Two swivel castors hang from a robot's 3 mm aluminium plate by M12 stems, 168 mm apart. When a castor runs sideways into a sill, its stem tries to tilt and bend the plate. We want a part on top of the plate, under both stem nuts, that makes the stems support each other. Its share of the bending is about 9 N m at either stem.

Datum: midway between the stems. The nuts are 18 across flats. The plate is flat for 94.5 mm each way along the stems' line. Across that line, there is a module 18 mm away on one side, and 4.2 mm posts with their centres 16 mm away on the other. A circuit board lies 7 mm above the plate.

It sees indoor air and some damp. One goes into each robot, 500 a year.

A flat bar is enough, if it is strong where the stems pass through. It is S355, 4 mm thick, laser-cut and zinc plated.

The weakest section is beside a 12.5 hole: (26 - 12.5) x 4² / 6 = 36 mm³. With 9 N m that gives 250 MPa, below the steel's 355. At 3 mm it would be 444 MPa, and the bar would stay bent.

The width of 26 seats the whole nut and clears the posts by 0.9 mm. The length of 188 leaves 10 mm beyond each stem and keeps the ends on the flat of the plate. Above the bar, 3 mm remain to the circuit board.

The part in FreeCAD (millimetres):

```python
"""Stem bar."""

import FreeCAD as App
import Part
from FreeCAD import Vector

CASTOR_Y = 84
STEM_HOLE_D = 12.5
STEM_BAR_W, STEM_BAR_L, STEM_BAR_T = 26, 188, 4  # joins the two castor stems, and takes a sideways blow on either
CAP_CORNER_R = 3


def holes(places, d):
    return [Part.makeCylinder(d / 2, STEM_BAR_T + 2, Vector(x, y, -1)) for x, y in places]


bar = Part.makeBox(STEM_BAR_W, STEM_BAR_L, STEM_BAR_T, Vector(-STEM_BAR_W / 2, -STEM_BAR_L / 2, 0))
corners = [e for e in bar.Edges if abs(e.CenterOfMass.z - STEM_BAR_T / 2) < 1e-6]
bar = bar.makeFillet(CAP_CORNER_R, corners)
bar = bar.cut(holes([(0, -CASTOR_Y), (0, CASTOR_Y)], STEM_HOLE_D))

result = bar
Part.show(result)
```
